- Carries a camera's pan servo on the output disc of the tilt servo, at the head of a robot's mast.
- Datum: centre of the tilt disc's face. The tilt axis is x; this part lies toward −x; z is up.
- Tilt disc: 17 mm across, with two M2 threads at y ±6, 3 mm deep. M2 × 6 cap screws, heads 3.8 mm.
- Pan servo: output axis upright at x −17.5, y −8. Its case is 17 mm in x and 32 in y, centred on y 0, and reaches 24 mm below its ears. The ears' underside is at z 13, 46 mm over their ends, with screw holes at y ±19.5. Screws: 2.9 × 9.5 tapping; ears 2.5 thick. Its lead, over 1 mm thick, leaves the middle of the case's +y end, 20 mm below the ears.
- The servo goes in from above.
- Load: 0.45 N m from a stalled tilt servo; camera and servo weigh about 0.1 kg.
- Keep it light. 30 a year.

Weight here is carried by the tilt servo, the mast and its drive, so I want a thin piece in one part. Sintered PA12 gives it without tooling at 30 a year, and the servo's tapping screws hold straight in it.

An upright wall, 3 mm thick, stands beside the servo with 0.5 mm between them. From it an 18.5 mm boss reaches 5.5 mm to the tilt disc and backs its whole face. The M2 heads sink into 4.3 mm holes and clamp 3.5 mm of nylon, so 2.5 mm of thread enters the disc and nothing touches the servo's case. At stall each screw sees 0.45/0.012 = 38 N.

Two arms reach out from the wall under the servo's ears, 0.3 mm clear of the case at each end. The servo's lead doesn't pass that gap, so the servo can't drop straight into place. It must be lowered 12 mm further out, toward −x, with its lead beyond the arm's end, until the ears rest on the arms, and then slid in toward the wall; the arms are open on that side. They are 8 mm high, which takes the 7 mm of screw below the ears. Toward its foot the wall narrows from 46 to 12 mm, since only the boss needs support there.

The part in CadQuery (millimetres):

```python
"""Tilt cradle. About the middle of the tilt servo's horn."""

import cadquery as cq

PLAY = 0.3  # between each arm and the servo's case
PILOT = 2.3
MINI = dict(long=32, wide=17, ears=46, off=8, holes=[(-27.5, 0), (11.5, 0)])
MINI_HORN = 13
HORN_PITCH = 6
BRACKET_X = 35
TILT = cq.Vector(BRACKET_X, 187.5, 318.5)
PAN = cq.Vector(4.5, TILT.y - MINI["off"], 331.5)
HORN_D = 17
SIDES = (1, -1)


def both_ways(half):
    """An outline's points, from those on one side of its middle."""
    return [*half, *[(-a, b) for a, b in reversed(half)]]


CRADLE_GRIP = 3.5

middle, top, reach = PAN.x - TILT.x + MINI_HORN, PAN.z - TILT.z, MINI["ears"] / 2
wall = middle + MINI["wide"] / 2 + 0.5
back = middle - MINI["wide"] / 2
inner = MINI["long"] / 2 + PLAY

plate = (
    cq.Workplane("YZ", origin=(wall, 0, 0))
    .polyline(both_ways([(6, -17), (reach, 5), (reach, top)]))
    .close()
    .extrude(3)
)
boss = cq.Workplane("YZ", origin=(wall, 0, 0)).circle((HORN_D + 1.5) / 2).extrude(-wall)
arms = (
    cq.Workplane("XY", origin=(0, 0, 5))
    .pushPoints([((back + wall) / 2, s * (inner + reach) / 2) for s in SIDES])
    .rect(wall - back, reach - inner)
    .extrude(top - 5)
)

horn_screws = (
    cq.Workplane("YZ", origin=(wall, 0, 0))
    .pushPoints([(s * HORN_PITCH, 0) for s in SIDES])
)
horn_holes = horn_screws.circle(2.3 / 2).extrude(-wall)
head_holes = horn_screws.circle(4.3 / 2).extrude(-CRADLE_GRIP - wall)
ear_holes = (
    cq.Workplane("XY", origin=(0, 0, 5))
    .pushPoints([(middle, a + MINI["off"]) for a, b in MINI["holes"]])
    .circle(PILOT / 2)
    .extrude(top - 5)
)

result = plate.union(boss).union(arms).cut(horn_holes).cut(head_holes).cut(ear_holes)
```
